In a cufflink's open watch movement this part holds the mainspring arbor's upper end and carries the winding wheels. Positions (x, y) count from the movement's centre, heights from the main plate's underside, in mm.

- Plate top: 3.0. Collars 1.23 across, 0.3 high, at (-6.75, -3.05) and (1.75, -7.45), for S0.7 screws with 1.35 heads.
- Arbor (-1.85, -4): journal 1.56. Its ratchet wheel is 5.85 across, underside 3.83.
- Crown wheel (-4.97, -0.42): 4.33 across, same height, on an S0.8 thread-cutting screw.
- Click (-4.73, -4.83): pivot 0.46 × 0.45, underside 3.5. Its hairpin, 1.1 wide, runs 3.8 from (-0.13, -6.46) at 159.5°.
- Winding pinion: 3.9 across, x -6.8 to -7.1, axis y 0, height 2.2.
- Release pin (-7.75, -1.2): 0.57.
- Clear of: balance (-2.5, 4.15), 7.25 across; wheels (0, 0) and (2.40, -1.44), 5.2 across; train bridge, from height 3.0 to 4.2, whose near edge runs (1.85, -2.85), (1.4, -4.7), (4.7, -8.6); case bore 17.9; rim 4.5.
- Winding torque 3 N·mm; 20,000 a year.

Lead-free brass C260, 1.0 mm thick, is blanked to outline, milled from both sides and nickel plated for show. The arbor turns in it only during winding, so a plain 1.6 mm hole is bearing enough.

- **Wheel recesses:** 0.2 mm deep, with 0.15 mm around the teeth. The 0.8 mm left below gives the arbor its bearing and the crown wheel's screw its thread. The recesses run out over the inner edge, so no thin wall is left there.
- **Click and hairpin:** their bay is 0.5 mm deep, which leaves 0.5 mm for the click's pivot.
- **Winding pinion:** its slot is 4.4 mm long below and 3.2 mm at the top, where the pinion is narrower.
- **Screws:** 0.33 mm sinks hide the heads. The collar seats below are 0.32 mm deep, and 0.35 mm between them takes the clamping.

The edge is cut back around the balance and both train wheels, and the outer rim is bevelled.

CAD program (CadQuery, mm):

```python
"""Barrel bridge."""

import cadquery as cq
from math import atan2, cos, degrees, dist, radians, sin


def polar(r, angle, about=(0, 0)):
    return about[0] + r * cos(radians(angle)), about[1] + r * sin(radians(angle))


def centres(mesh):
    return mesh[0] * (mesh[1] + mesh[2]) / 2


RIM = 4.5
BARREL_BRIDGE_TOP = 4
PLATE_TOP = 3
RECESS_Z = 3.8
CLICK_Z = 3.5
THIRD_MESH = (0.0825, 60, 8)
RATCHET_MESH = (0.19, 29, 21)
FOURTH = (0, 0)
BARREL, BALANCE = (-1.85, -4), (-2.5, 4.15)
THIRD = polar(centres(THIRD_MESH), -31)
CROWN_WHEEL = polar(centres(RATCHET_MESH), 131, BARREL)
WHEEL_PILOT_D = 0.7
SCREW_HOLE = 0.75
SINK_D = 1.55
SINK_H = 0.33
BRIDGE_R = 8.55
BEVEL = 0.25
PEG_H = 0.3
COLLAR_D = 1.25
PEG_PLAY = 0.02
BARREL_SCREWS = [(-6.75, -3.05), (1.75, -7.45)]
WHEEL_ROOM = 2.72
BALANCE_ROOM = 3.85
BARREL_BRIDGE_EDGE = [(-9, 4.4), (-5, 3.1), (-2.6, -0.3), FOURTH, (1.15, -3.6), (1, -4.65), (4.2, -8.7), (-9, -9)]  # the wheels' recesses run out over its inner edge
SLOT_R = 7.12
RELEASE_R = 7.75
SLOT_W = 0.85
SLOT_BRIDGE_L = 4.4
SLOT_TOP_L = 3.2
SLOT_STEP_Z = 3.85
CROWN_RECESS_R = 2.32
RATCHET_RECESS_R = 3.08
RECESS_NECK = 4.1
RELEASE = (-RELEASE_R, -1.2)
RELEASE_D = 0.65
CLICK = polar(3, 196, BARREL)
CLICK_PIVOT_D = 0.5
CLICK_BAY, CLICK_BAY_W = [polar(3, 171, BARREL), polar(2.85, 199, BARREL), polar(2.3, 221, BARREL)], 1.55
HAIRPIN, HAIRPIN_WAY, HAIRPIN_ROOM = polar(3, 305, BARREL), 159.5, (4, 1.1)
ARBOR_TOP_D = 1.6
THIN = 0.15


def drilled(places, d, low, high):
    """Upright pins that cut holes in a part."""
    return cq.Workplane("XY", origin=(0, 0, low)).pushPoints(places).circle(d / 2).extrude(high - low)


def link(a, b, width, low):
    """A slot from a to b, open at the top."""
    return (
        cq.Workplane("XY", origin=((a[0] + b[0]) / 2, (a[1] + b[1]) / 2, low))
        .slot2D(dist(a, b) + width, width, degrees(atan2(b[1] - a[1], b[0] - a[0])))
        .extrude(RIM)
    )


def bevel(top):
    """The ring that the bevel takes off a bridge's outer edge."""
    return (
        cq.Workplane("XZ")
        .polyline([(BRIDGE_R - 2 * BEVEL, top + BEVEL), (BRIDGE_R + BEVEL, top - 2 * BEVEL), (BRIDGE_R + BEVEL, top + BEVEL)])
        .close()
        .revolve(360, (0, 0, 0), (0, 1, 0))
    )


def pinion_slot(length, top):
    return cq.Workplane("XY").center(SLOT_W / 2 - SLOT_R, 0).slot2D(length, SLOT_W, 90).extrude(top)


def barrel_bridge_blank():
    blank = (
        cq.Workplane("XY", origin=(0, 0, PLATE_TOP))
        .polyline(BARREL_BRIDGE_EDGE)
        .close()
        .extrude(BARREL_BRIDGE_TOP - PLATE_TOP)
        .intersect(drilled([(0, 0)], 2 * BRIDGE_R, PLATE_TOP, BARREL_BRIDGE_TOP))
    )
    for centre, r in ((BALANCE, BALANCE_ROOM), (FOURTH, WHEEL_ROOM), (THIRD, WHEEL_ROOM)):
        blank = blank.cut(drilled([centre], 2 * r, PLATE_TOP - 1, RIM))
    return blank.edges("|Z").fillet(THIN)


bridge = (
    barrel_bridge_blank()
    .cut(bevel(BARREL_BRIDGE_TOP))
    .cut(drilled([BARREL], 2 * RATCHET_RECESS_R, RECESS_Z, RECESS_Z + RIM))
    .cut(drilled([CROWN_WHEEL], 2 * CROWN_RECESS_R, RECESS_Z, RECESS_Z + RIM))
    .cut(link(BARREL, CROWN_WHEEL, RECESS_NECK, RECESS_Z))
    .cut(link(*CLICK_BAY[:2], CLICK_BAY_W, CLICK_Z))
    .cut(link(*CLICK_BAY[1:], CLICK_BAY_W, CLICK_Z))
    .cut(link(HAIRPIN, polar(HAIRPIN_ROOM[0], HAIRPIN_WAY, HAIRPIN), HAIRPIN_ROOM[1], CLICK_Z))
    .cut(pinion_slot(SLOT_BRIDGE_L, SLOT_STEP_Z))
    .cut(pinion_slot(SLOT_TOP_L, RIM))
    .cut(drilled(BARREL_SCREWS, SCREW_HOLE, PLATE_TOP, BARREL_BRIDGE_TOP))
    .cut(drilled(BARREL_SCREWS, SINK_D, BARREL_BRIDGE_TOP - SINK_H, BARREL_BRIDGE_TOP))
    .cut(drilled(BARREL_SCREWS, COLLAR_D, PLATE_TOP, PLATE_TOP + PEG_H + PEG_PLAY))
)
for place, d in ((BARREL, ARBOR_TOP_D), (CROWN_WHEEL, WHEEL_PILOT_D), (CLICK, CLICK_PIVOT_D), (RELEASE, RELEASE_D)):
    bridge = bridge.cut(drilled([place], d, PLATE_TOP, RIM))

result = bridge
```
